A machine's side panel has a projecting housing with a dark window. Design its face, top and bottom.

- Datum: y from the cabinet's middle, z from the floor, x outward from the side panel's outer face.
- The housing stands on that face (x = 0), its top level with the panel's top at z = 720.
- Two flat slanted end plates close it, from x = 0 to 74. Their lines run from (y -303, z 716) to (-225, 582) and from (206, 716) to (231, 582).
- A 3 mm dark pane lies against the inside of the face, with its outer surface at x = 78. Its corners are (-250, 699), (188, 699), (200, 597) and (-190, 597); its rim needs about 7 mm of cover.
- Loads: leaning hands only. Coolant splashes.
- 120 a year.

Three of the housing's sides can come from one blank, so I fold a channel from 2 mm DC01: the face with its top and bottom bent back. The slanted ends stay separate, because they meet the top and bottom at odd angles and flat plates close them more simply.

The pane's surface at x = 78 puts the 2 mm face at 78 to 80. The top and bottom therefore run back 80 mm to the side panel, where they are welded. Outside, the channel is 142 mm high, from z = 578 to 720.

The window follows the pane's outline 7 mm further in: 88 mm high, 420 mm long at the top and 378 mm at the bottom. That leaves a bonding land all round and hides the pane's cut edge. Between the face and the end plates a seam of 4 mm stays open. Cut edges are broken before coating, since hands reach them.

The model, in OpenSCAD:

```openscad
// Console. Here x is the brief's y, y is its z, and z points outward from the inside of the face, which is the brief's x = 78.
// CLAD_X and CONSOLE_X count outward from the cabinet's middle; the side panel's outer face is at 265.

$fn = 96;
eps = 0.01;

CLAD_X = 265;
CLAD_T = 2;
CONSOLE_X = 345;
CONSOLE_OUTLINE = [[-303, 716], [206, 716], [231, 582], [-225, 582]];
CONSOLE_WINDOW = [[-238, 692], [182, 692], [192, 604], [-186, 604]];

// Bends a leg down from the edge a to b of a sheet on z = 0 that lies right of it; the inside radius is t.
// length is the leg's straight part.
module flange(a, b, t, length) {
    way = b - a;
    span = norm(way);
    step = 360 / $fn;
    translate([a[0], a[1], 0])
        rotate(atan2(way[1], way[0]))
            rotate([90, 0, 90])
                linear_extrude(height = span)
                    polygon([
                        for (i = [0 : step : 90]) [2 * t * sin(i), 2 * t * cos(i) - t],
                        [2 * t, -t - length],
                        [t, -t - length],
                        for (i = [90 : -step : 0]) [t * sin(i), t * cos(i) - t]
                    ]);
}

module console() {
    difference() {
        union() {
            linear_extrude(height = CLAD_T)
                polygon(CONSOLE_OUTLINE);
            for (i = [0, 2])
                flange(CONSOLE_OUTLINE[i], CONSOLE_OUTLINE[(i + 1) % 4], CLAD_T,
                       CONSOLE_X - CLAD_X - 2 * CLAD_T);
        }
        translate([0, 0, -eps])
            linear_extrude(height = CLAD_T + 2 * eps)
                polygon(CONSOLE_WINDOW);
    }
}

console();
```
